A pleated curtain, 160 mm wide and 10 mm deep, covers slots in the outside of a robot's painted 1 mm steel skin. It hangs from a fixed shelf, and its foot rises and falls with the arm, between 56 and 172 mm below the shelf.

Each side edge needs something to run in, so that a finger or a wet cloth can't lift the curtain off the skin. The curtain's back lies 1.5 mm from the skin. Above, a curved hood overhangs: keep 5 mm below the shelf. The pleats must slide freely with flour on them, and nothing may project through the skin, because a plate slides close behind it. One part serves either edge; that makes 400 a year.

The curtain's edge needs holding front and back, so the part is a channel: DC01 sheet, 1 mm thick, laser-cut and formed over a mandrel.

Inside it is 11 mm wide, which leaves the 10 mm pleats 0.5 mm on each face. The back leg lies on the skin; its 1 mm thickness plus that play is just the 1.5 mm at which the curtain hangs. The legs are 9 mm deep overall, so they lap well over the curtain's edge.

A length of 175 mm, starting 5 mm below the shelf, ends 180 mm down. That is 8 mm past the foot's lowest place, so the foot never leaves the channel.

The back leg is spot-welded to the skin, which puts nothing through it, and the two are powder coated together. The front leg stands only 11 mm over the welds, so they are made with an offset electrode, its foot at most 10 mm high, put in from the channel's open side. The channel is symmetrical, so one part fits both edges.

CAD program (build123d, mm):

```python
"""Curtain guide. A channel, spot-welded to the skin, in which one side of the curtain runs.

It is drawn lying on its web, from the middle of its length: x runs up the skin, and z toward the middle of the curtain.
"""

from math import dist
from build123d import *

SIDES = (-1, 1)
SKIN_T = 1
CURTAIN_D = 10
GUIDE_LEG = 9
GUIDE_PLAY = 0.5
GUIDE_L = 175


def hinge_line(plane, a, b, thickness, radius, angle):
    a, b = plane.from_local_coords(a), plane.from_local_coords(b)
    return a, b, Axis((a + b) / 2 + plane.z_dir * (thickness + radius if angle > 0 else -radius), (b - a) * angle)


def flange_plane(plane, a, b, thickness, radius, angle):
    """The plane of the flange that is folded from the edge a-b, on its left: x along the edge from its middle, y away from the bend."""
    a, b, axis = hinge_line(plane, a, b, thickness, radius, angle)
    turn = Axis((0, 0, 0), axis.direction)
    return Plane(axis.position + ((a + b) / 2 - axis.position).rotate(turn, abs(angle)), x_dir=b - a, z_dir=plane.z_dir.rotate(turn, abs(angle)))


def fold(plane, a, b, thickness, radius, angle, length=0):
    """Adds a bend to the sheet on plane, and a plain flange of that length. A positive angle folds toward the plane's z."""
    p, q, axis = hinge_line(plane, a, b, thickness, radius, angle)
    up = plane.z_dir * thickness
    add(Solid.revolve(Face(Wire.make_polygon([p, q, q + up, p + up])), abs(angle), axis))
    flange = flange_plane(plane, a, b, thickness, radius, angle)
    if length:
        add(Solid.make_box(dist(a, b), length, thickness, Plane(flange.from_local_coords((-dist(a, b) / 2, 0)), flange.x_dir, flange.z_dir)))
    return flange


UP = (Align.CENTER, Align.CENTER, Align.MIN)

t, half = SKIN_T, CURTAIN_D / 2 + GUIDE_PLAY - SKIN_T
with BuildPart() as guide:
    Box(GUIDE_L, 2 * half, t, align=UP)
    for s in SIDES:
        fold(Plane.XY, (-s * GUIDE_L / 2, s * half), (s * GUIDE_L / 2, s * half), t, t, 90, GUIDE_LEG - 2 * t)

result = guide.part
```
